The rear motor of a camera gimbal needs an end cap that also serves as a counterweight: at least 6 g, as far back as possible.

Datum: the cap's outer face on the motor axis, depth measured inwards.
- Housing of anodised aluminium, 19.6 mm outside, bore 17.6 mm; its rim lies at 1.1 mm depth.
- Three posts at 5.3 mm depth, on 7 mm radius at 60°, 180° and 300°, take M1.6 x 8 countersunk screws.
- A circuit board lies at 5.3 mm depth. Two screw heads on it, at 92° and 268° on 7 mm radius, stand 0.8 mm high.
- A plug and socket on the board at 0°, 4.2 to 7 mm from the axis and 8.2 mm wide, stands 1.5 mm high.
- Cables up to 1.4 mm thick enter from the rim at 0° and turn into a hole on the axis; their centres run at 1.9 mm depth. The plug's own cable, 1 mm thick, comes in from the rim at 4.1 mm depth.
- Drizzle, -10 to 55 °C. 500 a year.

There is little room, so the weight has to come from density: free-cutting brass, milled, and painted black on the disc's outside only. The volume is about 0.81 cm³, which gives 6.9 g. Aluminium would give 2.2 g.

A 1 mm disc closes the housing but for 0.1 mm at the rim, so that the cap seats on its feet. Behind it a solid plug of 17.5 mm fills the bore to 4.2 mm depth, which leaves 0.3 mm over the board's screw heads. Lead-ins between the feet help it into the bore, where it has only 0.05 mm of play all round. The plug stays bare, since a coat of paint, 0.02 to 0.05 mm thick, would use up much or all of that play. Grease on the rim and round the plug fills both gaps at assembly and keeps drizzle out of them, where bare brass would make the aluminium housing corrode.

The plug and socket reach up to 3.8 mm depth and would hit the brass. I therefore cut a way from the rim to past the axis, 8.7 mm wide at the socket and narrowing behind it. It goes up to the disc, so the thickest cable has 0.2 mm over it. Its corners have a radius of 2.2 mm.

Three feet, 3.2 mm across, stand on the posts and carry the screws.

CAD program (CadQuery, mm):

```python
"""Balance cap. Solid brass fills the room over the circuit board, but for the cables' way. z = 0 is the cap's outer face; depth runs along -z, and 0° lies along +x."""

import math
import cadquery as cq

LEAD_IN = 0.3
M16_CLEAR = 1.8
M16_CSK = 3.2
JOINT_D = 19.6
JOINT_BORE = 17.6
LEDGE = 4.1
LEDGE_R = 7
CAP_ANGLES = (60, 180, 300)
THIN_BOARD = 0.8
HOUSING_L = 10.2
CAP_T = 1
WEIGHT_D, WEIGHT_L, WEIGHT_FOOT_D, WEIGHT_WAY_R, WEIGHT_WAY = JOINT_BORE - 0.1, 4.2, 3.2, 2.2, (-5, 3.8, 4.35)  # the way: x of its tip before rounding, then x and half width where it stops widening
WEIGHT_LEAD_INS, WEIGHT_LEAD_ARC = (85, 205), 70  # between its feet
POST_TOP = LEDGE + THIN_BOARD


def polar(radius, angles):
    return [(radius * math.cos(math.radians(a)), radius * math.sin(math.radians(a))) for a in angles]


CAP_SCREWS = polar(LEDGE_R, CAP_ANGLES)


def turned(*outline, arc=360):
    """A half section through (diameter, z) points, revolved about z."""
    section = cq.Workplane("XZ").polyline([(d / 2, z) for d, z in outline]).close()
    return section.revolve(arc, (0, 0, 0), (0, 1, 0))


legs, (apex, x, y) = HOUSING_L - POST_TOP, WEIGHT_WAY
lead_in = turned((WEIGHT_D - 2 * LEAD_IN, -WEIGHT_L), (WEIGHT_D, -WEIGHT_L), (WEIGHT_D, LEAD_IN - WEIGHT_L), arc=WEIGHT_LEAD_ARC)

cap = cq.Workplane("XY").circle(JOINT_D / 2).extrude(-CAP_T).faces(">Z").edges().chamfer(LEAD_IN)
cap = cap.union(cq.Workplane("XY", origin=(0, 0, -CAP_T / 2)).circle(WEIGHT_D / 2).extrude(CAP_T / 2 - WEIGHT_L))
for angle in WEIGHT_LEAD_INS:
    cap = cap.cut(lead_in.rotate((0, 0, 0), (0, 0, 1), angle))

cable_way = (
    cq.Sketch()
    .polygon([(apex, 0), (x, -y), (JOINT_D, -y), (JOINT_D, y), (x, y), (apex, 0)])
    .vertices()
    .fillet(WEIGHT_WAY_R)
    .reset()
)
cap = cap.cut(cq.Workplane("XY", origin=(0, 0, -CAP_T)).placeSketch(cable_way).extrude(-WEIGHT_L))

cap = cap.union(cq.Workplane("XY").pushPoints(CAP_SCREWS).circle(WEIGHT_FOOT_D / 2).extrude(-legs))
cap = cap.copyWorkplane(cq.Workplane("XY")).pushPoints(CAP_SCREWS).cskHole(M16_CLEAR, M16_CSK, 90)

result = cap
```
